- Job: hang a floor robot's left wheel arm in the chassis and keep dirt out of the body.
- Datum: axle at the tyre's mid-plane, wheel raised. X outboard, Y aft, Z up.
- Tyre 70 x 16.
- Arm: X 9.5 to 24, Y -71 to 19, top at Z 25. It turns on a 3 mm pin at Y -66, Z -6, and must stop raised and 22 degrees down. Chassis ribs at X -12.5 and 28 keep the pin, 40 long, from sliding out.
- Its motor, 24.4 across at Y -49, Z 10, sticks out inboard to X -28.
- Its horn, at Y -64, Z 35, is pulled aft with 14 N by a spring at X 16.7; hooks 79 apart. A finger on the horn reaches inboard to X -5.5.
- Microswitch: two 2 mm holes 6.5 apart, centred at X -1.5, Y -41.4, base at Z 27.6.
- Chassis bosses face down at Z -8, for 2.9 screws at (-3.5, -78), (22.5, 31), (-0.5, 47.7).
- Top shell at Z 39.5.
- Wheel load 14 N; hair and grit; 100,000 yearly.

The arm needs a box and the tyre an arch, so I join the two in one PC-ABS moulding with 2 mm walls, open below. The arch clears the tyre by 1.7 mm and still fits under the shell.

As the arm drops, its motor moves 4.8 mm aft. The opening in the inboard wall is therefore 31.6 mm wide for a 24.4 mm motor, and open at the foot. The horn passes through a slot in the roof, whose rear end stops it at 22 degrees. A rib under the roof meets the arm when it is raised.

Left bare, both openings would let hair and grit into the body, which the job forbids: 6 mm is free behind the raised motor and 8 mm below it, and the slot is 28 mm long and up to 32 mm wide. A second shot of soft TPE therefore closes the slot with a 0.5 mm skin. Two windows in it fit the horn's 2 mm cheeks when the arm is raised. On the floor it is, for the wheel's 14 x 66 = 924 N mm outweighs the spring's 14 x 41 = 574. Slits, cut after moulding, let the cheeks run aft, and let the finger through as the arm goes in. The windows, 2 x 12 mm each, stand open only while the wheel hangs.

Round the motor a slit would gape, so I ask the arm's designer for a bellows of 0.5 mm EPDM. Its cuff grips the motor from X -17 to -14; its wall runs inboard from the housing to X -21 and folds back to the cuff, 13 mm in all. The lowered motor, 4.8 mm aft and 7.5 mm down, needs 12.2: it is then 10.1 mm from the opening's upper front corner, 5 mm inboard, and twisted by 4.7 mm. A chassis rib stands only 0.5 mm from the housing's wall, so the bellows' rim lies in a step round the opening, 1.3 mm wide and 0.8 mm deep at the foot. The wall leans, which leaves 0.4 mm at the top, where no rib stands. It is glued there, and to the edge beside it, once the arm is in. Behind the motor it must turn forward before it runs inboard, for the roller's floating gear case comes to Y -31.8 there, 1.3 mm ahead of the opening's edge. With the wheel down and the roller fully up, only 0.5 mm is left between motor and case: the bellows' two layers, 1 mm, are then pinched, and a sample must show that they last. Its lower run closes the foot; it may rise no more than 0.7 mm above it, to clear the lowered motor.

The spring pulls 7.4 mm above the roof: 14 x 7.4 = 104 N mm. A 35 mm rib ahead of its eye spreads that load, and slopes so that the lowered coil stays clear. Two pegs on the roof take the switch. Three 2.5 mm ears take the screws. One slide forms the pin's holes and the eye, another the motor's opening and its step.

The model, in CadQuery:

```python
"""Left wheel housing. The origin is on the floor at the robot's middle; the brief's datum lies at (108.5, 0, 35), with the same axes."""

import math
import cadquery as cq

WALL = 2.5
THIN = 1.6
DRAFT = 1
DEEP_DRAFT = 0.6
THIN_ROUND = THIN / 2
PASSAGE = 3.3
SWITCH_PITCH = 6.5
WHEEL_D = 70
AXLE = (0, WHEEL_D / 2)
ARM_PIVOT = (-66, 29)
ARM_IN, ARM_SEAM, ARM_OUT = 118, 126, 132.5
ARM_TOP = 60
HORN = (-64, 70)
WHEEL_MOTOR_AT = (-49, 45)
HOUSING = [(98.5, -72, 2), (134, -72, 3), (134, 21, 2), (120.5, 21, 3), (120.5, 39, 2), (98.5, 39, 2)]  # inside
HOUSING_FOOT, HOUSING_ROOF, HOUSING_WALL, HORN_STOP = 24.5, 60.6, 2, -43.3
HOUSING_SCREWS = [(105, -78), (131, 31), (108, 47.7)]
WHEEL_SPRING_X = 125.2
SPRING_EYE = 15
SPRING_RIB = (35, 1.1, 3.1)  # its length, and its height at the front and at the eye
WHEEL_SWITCH_AT, PIVOT_SEAT = (107, -41.4), 3.06
HORN_SKIN, HORN_CHEEK = 0.5, (2, -65.7, -53.8)  # the skin's thickness; a cheek's thickness, and from y to y where the raised horn passes the skin
MOTOR_STEP = (1.3, 0.8)  # width of the seat for the bellows' rim, and its depth at the foot


def outline(plane, corners, grow=0.0):
    """Draw on a workplane the closed line through corners (u, v) or (u, v, radius), grown all round."""
    points = [cq.Vector(c[0], c[1]) for c in corners]
    hand = math.copysign(1, sum(a.cross(b).z for a, b in zip(points, points[1:] + points[:1])))
    for k, corner in enumerate(corners):
        come = (points[k] - points[k - 1]).normalized()
        go = (points[(k + 1) % len(points)] - points[k]).normalized()
        tip = points[k] + cq.Vector(come.y + go.y, -come.x - go.x) * (hand * grow / (1 + come.dot(go)))
        radius = corner[2] + grow * math.copysign(1, come.cross(go).z * hand) if len(corner) > 2 else 0
        half = come.getAngle(go) / 2
        run = radius * math.tan(half)
        start, end = tip - come * run, tip + go * run
        plane = plane.lineTo(start.x, start.y) if k else plane.moveTo(start.x, start.y)
        if radius:
            middle = tip + (go - come).normalized() * (radius / math.cos(half) - radius)
            plane = plane.threePointArc((middle.x, middle.y), (end.x, end.y))
    return plane.close()


def block(x0, x1, y0, y1, z0, z1):
    return cq.Workplane(origin=(x0, y0, z0)).box(x1 - x0, y1 - y0, z1 - z0, centered=False)


def across(x):
    """A workplane at x, with the coordinates (y, z)."""
    return cq.Workplane("YZ", origin=(x, 0, 0))


def inside_corners(part):
    """The edges along which two faces meet in a sharp inside corner."""
    solid = part.solids().val()

    def is_inside_corner(edge):
        middle = edge.positionAt(0.5)
        normals = [face.normalAt(middle) for face in edge.ancestors(solid, "Face").Faces()]
        if len(normals) != 2:
            return False
        a, b = normals
        return a.cross(b).Length > 0.5 and solid.isInside(middle + (a - b) * 0.01)

    return part.edges().filter(is_inside_corner)


def motor_arch(x, grow=0.0):
    y, z = WHEEL_MOTOR_AT
    corners = [(y - 13.4, HOUSING_FOOT - 2), (y - 13.2, z + 13.4, 13), (y + 18.2, z + 13.4, 17), (y + 18.6, HOUSING_FOOT - 2)]
    return outline(across(x), corners, grow).extrude(90 - x, taper=-DEEP_DRAFT)


def horn_cuts(z0, z1):
    """What is cut from the slot's skin: a slit across for the horn's finger; for each cheek a window, a slit along its way, and one that frees the skin from the hard stop."""
    thick, front, rear = HORN_CHEEK
    cuts = [block(102, ARM_OUT, HORN[0] - 0.1, HORN[0] + 0.1, z0, z1)]
    for face, x0 in ((ARM_IN, ARM_IN), (ARM_OUT, ARM_OUT - thick)):
        for y0, y1 in ((front, rear), (HORN_STOP - 0.1, HORN_STOP + 1)):
            cuts.append(block(x0 - 0.1, x0 + thick + 0.1, y0 - 0.1, y1 + 0.1, z0, z1))
        cuts.append(block(face - 0.1, face + 0.1, -68, HORN_STOP + 1, z0, z1))
    return cuts


def housing_body(grow):
    """A box over the arm, and an arch over the tyre."""
    radius = HOUSING_WALL / 2 + 0.9 * grow
    body = (
        outline(cq.Workplane(origin=(0, 0, HOUSING_FOOT)), HOUSING, grow)
        .extrude(HOUSING_ROOF + grow - HOUSING_FOOT, taper=DEEP_DRAFT)
        .faces(">Z")
        .edges()
        .fillet(radius)
    )
    x0, x1 = HOUSING[0][0] - grow, HOUSING[4][0] - 2 + grow
    lean = (80 - HOUSING_FOOT) * math.tan(math.radians(DEEP_DRAFT))
    sides = (
        cq.Workplane("XZ")
        .polyline([(x0, HOUSING_FOOT), (x1, HOUSING_FOOT), (x1 - lean, 80), (x0 + lean, 80)])
        .close()
        .extrude(60, both=True)
    )
    arch = (
        across(HOUSING[0][0] - 3)
        .moveTo(*AXLE)
        .circle((WHEEL_D + 3.4) / 2 + grow)
        .extrude(ARM_SEAM - HOUSING[0][0] + 3)
        .intersect(sides)
        .edges()
        .filter(lambda edge: edge.geomType() == "ELLIPSE")
        .fillet(radius)
    )
    return body.union(arch)


inner, roof = HOUSING[0][0], HOUSING_ROOF + HOUSING_WALL
rib_front, rib_low, rib_high = SPRING_EYE - SPRING_RIB[0], roof + SPRING_RIB[1], roof + SPRING_RIB[2]

housing = inside_corners(housing_body(HOUSING_WALL)).fillet(HOUSING_WALL / 2)

ears = [
    [(101, -82, 3.9), (109, -82, 3.9), (109, -72.5, 3.9), (101, -72.5, 3.9)],
    [(119, 20), (135, 20), (135, 35, 4), (119, 35)],
    [(104, 39.5, 3.9), (112, 39.5, 3.9), (112, 51.7, 3.9), (104, 51.7, 3.9)],
]
for ear in ears:
    housing = housing.union(outline(cq.Workplane(origin=(0, 0, HOUSING_FOOT)), ear).extrude(WALL))
housing = (
    inside_corners(housing)
    .filter(lambda edge: abs(edge.Center().z - HOUSING_FOOT - WALL) < 0.1)
    .fillet(THIN_ROUND)
)

# a rib under the spring takes its pull
rib = (
    cq.Workplane(origin=(WHEEL_SPRING_X, (rib_front + SPRING_EYE) / 2, roof - 0.5))
    .rect(1.6, SPRING_RIB[0])
    .extrude(rib_high - roof + 0.5, taper=DRAFT)
)
housing = (
    housing.union(rib)
    .edges(
        cq.selectors.BoxSelector(
            (WHEEL_SPRING_X - 1.2, rib_front - 1, roof - 0.1),
            (WHEEL_SPRING_X + 1.2, SPRING_EYE + 1, roof + 0.1),
        )
    )
    .fillet(THIN_ROUND)
)
# it slopes as the coil does when the arm has dropped
housing = housing.cut(
    across(WHEEL_SPRING_X - 1)
    .polyline([(rib_front, rib_low), (SPRING_EYE, rib_high), (rib_front, rib_high + 1)])
    .close()
    .extrude(2)
)
eye = [
    (SPRING_EYE - 2.8, roof - 0.5),
    (SPRING_EYE - 2.4, HORN[1] + 3.4, 2.4),
    (SPRING_EYE + 3, HORN[1] + 3.4, 2.4),
    (SPRING_EYE + 6, roof - 0.5),
]
housing = housing.union(outline(across(WHEEL_SPRING_X - 1), eye).extrude(2))

housing = housing.cut(housing_body(0))
housing = housing.union(block(ARM_IN + 2, ARM_OUT - 2, -8, -6, ARM_TOP, HOUSING_ROOF + 0.5))  # the arm's upper stop
switch_pegs = (
    cq.Workplane(origin=(*WHEEL_SWITCH_AT, roof - 0.5))
    .pushPoints([(SWITCH_PITCH / 2, 0), (-SWITCH_PITCH / 2, 0)])
    .circle(1.9 / 2)
    .extrude(5)
)
housing = housing.union(switch_pegs)

slot = [(101.5, -71), (133.4, -71), (133.4, HORN_STOP), (ARM_IN - 0.8, HORN_STOP), (ARM_IN - 0.8, -58), (101.5, -58)]
housing = housing.cut(
    cq.Workplane(origin=(0, 0, HOUSING_ROOF - HOUSING_WALL))
    .polyline(slot)
    .close()
    .extrude(2 * HOUSING_WALL + 1)
)
# the second shot, of soft TPE, keeps dirt out of the body
skin = cq.Workplane(origin=(0, 0, roof - 2 * HORN_SKIN)).polyline(slot).close().extrude(HORN_SKIN)
for cut in horn_cuts(roof - 2, roof):
    skin = skin.cut(cut)
housing = housing.union(skin)

housing = housing.cut(motor_arch(inner + 0.8))
housing = housing.cut(motor_arch(inner - HOUSING_WALL + MOTOR_STEP[1], MOTOR_STEP[0]))  # the rim of the motor's bellows is glued in here

housing = housing.cut(
    cq.Workplane(origin=(0, 0, HOUSING_FOOT)).pushPoints(HOUSING_SCREWS).circle(PASSAGE / 2).extrude(WALL)
)
housing = housing.cut(across(90).moveTo(*ARM_PIVOT).circle(PIVOT_SEAT / 2).extrude(50))
housing = housing.cut(across(WHEEL_SPRING_X - 1.5).moveTo(SPRING_EYE, HORN[1]).circle(2.2 / 2).extrude(3))

result = housing
```
